This adapter joins a prosthetic ankle to the four-screw receiver of the wearer's pylon. The receiver needs a square head, 16.8 mm across at its top, 11.7 mm above the ankle's flat, with flanks drawn in by 14° toward the base. The flat is 21.8 mm across and is the top of a dome of 25 mm radius, which the receiver also sits on. Below the flat is a pocket 13 mm square and 8.3 mm deep, with 2.1 mm corner radii. An 8.5 mm hole in its floor admits an M8 screw from below, whose tip ends 3 mm above the flat. The joint carries 150 N m in walking, 1,000 N downward and some twist about the pylon. Sweat reaches it, and the receiver's hard set screws are retightened often. 50 are needed a year.

The set screws bite into the flanks, and sweat gets between them, so the piece is of 420 stainless steel. Annealed, as bar is usually sold, this yields at about 345 MPa. The neck is 12.3 mm square around the M8 thread, and 150 N m would stress it to about 550 MPa if the dome took no share. So the piece must be hardened after milling and tempered to about 50 HRC, where it yields above 1,300 MPa, resists the screws better and rusts least. Most of it is round, so it is turned first. The four flanks are then cut with a dovetail cutter, since they lean inward toward the base. The turned blank, with its rounded top edge, limits the head's corners to 10.0 mm from the axis; a sharp square would reach 11.9 mm.

A round spigot would leave twist to friction. This one is milled to 12.96 mm square, with 0.04 mm of play in the pocket. Its corners stay at the turned 15.6 mm diameter, which leaves 0.5 mm in the middle of the pocket's rounded corners. A diameter of 16 mm would leave 0.3 mm there, but nothing at the ends of these curves: the spigot's flats would reach 4.7 mm to either side of their middle, while the curves start at 4.4 mm, so its eight long edges would touch them and might jam. At 15.6 mm the spigot's flats end at 4.3 mm, short of the curves. It is 8 mm long, so it ends 0.3 mm above the floor, and the skirt, 21.2 mm across, seats on the flat.

The M8 thread starts in the spigot's end. With the screw's tip 3 mm above the flat, 11 mm of thread engages. The hole is blind and leaves 3 mm of steel under the top.

CAD program (FreeCAD, mm):

```python
"""Pyramid."""

import math
import FreeCAD as App
import Part
from FreeCAD import Vector

DOME_R, DOME_CENTRE, DOME_TOP = 25, 7, 29.5  # seat of a four-screw pyramid receiver
PYRAMID_TOP, PYRAMID_NECK, PYRAMID_HALF, PYRAMID_FLANK = 11.7, 2.6, 8.4, 14
PYRAMID_CORNER, PYRAMID_WAIST = 10.3, 8.4
STUD_D, STUD_SQUARE, STUD_L, STUD_PLAY = 15.6, 13, 8, 0.04  # a square spigot clocks the pyramid and takes the leg's twist; its flats end short of the pocket's corner curves
DOME_SCREW = (8, 20)
DOME_SCREW_HOLE = 15.2

ORIGIN, UP = Vector(0, 0, 0), Vector(0, 0, 1)


def outline(corners):
    """A face in the XZ plane through corners (x, z) or (x, z, radius)."""
    points = [Vector(corner[0], 0, corner[1]) for corner in corners]
    marks = []
    for k, corner in enumerate(corners):
        here, radius = points[k], corner[2] if len(corner) > 2 else 0
        if not radius:
            marks.append((here, None, here))
            continue
        back = (points[k - 1] - here).normalize()
        on = (points[(k + 1) % len(points)] - here).normalize()
        half = back.getAngle(on) / 2
        crown = here + (back + on).normalize() * (radius / math.sin(half) - radius)
        setback = radius / math.tan(half)
        marks.append((here + back * setback, crown, here + on * setback))
    edges = []
    for (start, crown, end), following in zip(marks, marks[1:] + marks[:1]):
        if crown is not None:
            edges.append(Part.Arc(start, crown, end).toShape())
        if (following[0] - end).Length > 1e-5:
            edges.append(Part.LineSegment(end, following[0]).toShape())
    return Part.Face(Part.Wire(edges))


def hole(start, way, d, depth):
    """A hole from start, ending in a 140 degree drill point."""
    bore = Part.makeCylinder(d / 2, depth, start, way)
    point = Part.makeCone(d / 2, 0, d / 2 * math.tan(math.radians(20)), start + way * depth, way)
    return bore.fuse(point)


def dome_radius(z):
    return math.sqrt(DOME_R**2 - (z - DOME_CENTRE) ** 2)


def pyramid_section():
    """The turned blank: radius and height, from the stud's end to the top."""
    skirt = dome_radius(DOME_TOP) - 0.3
    return [(0, -STUD_L), (STUD_D / 2 - 0.8, -STUD_L), (STUD_D / 2, 0.8 - STUD_L), (STUD_D / 2, 0), (skirt, 0), (skirt, 0.3),
            (PYRAMID_WAIST, 1.7, 1.2), (PYRAMID_CORNER, PYRAMID_TOP, 1.6), (0, PYRAMID_TOP)]


foot = PYRAMID_HALF - (PYRAMID_TOP - PYRAMID_NECK) * math.tan(math.radians(PYRAMID_FLANK))
flank = [(foot, PYRAMID_NECK), (2 * PYRAMID_HALF, PYRAMID_NECK), (2 * PYRAMID_HALF, PYRAMID_TOP), (PYRAMID_HALF, PYRAMID_TOP)]

pyramid = outline(pyramid_section()).revolve(ORIGIN, UP, 360)

wedge = outline(flank).extrude(Vector(0, 4 * PYRAMID_HALF, 0))
wedge.translate(Vector(0, -2 * PYRAMID_HALF, 0))
for angle in range(0, 360, 90):
    pyramid = pyramid.cut(wedge.rotated(ORIGIN, UP, angle))

square = STUD_SQUARE - STUD_PLAY
around = Part.makeCylinder(STUD_D, STUD_L, Vector(0, 0, -STUD_L))
around = around.cut(Part.makeBox(square, square, STUD_L, Vector(-square / 2, -square / 2, -STUD_L)))
pyramid = pyramid.cut(around)

pyramid = pyramid.cut(hole(Vector(0, 0, -STUD_L), UP, DOME_SCREW[0], DOME_SCREW_HOLE))

result = pyramid.removeSplitter()
Part.show(result)
```
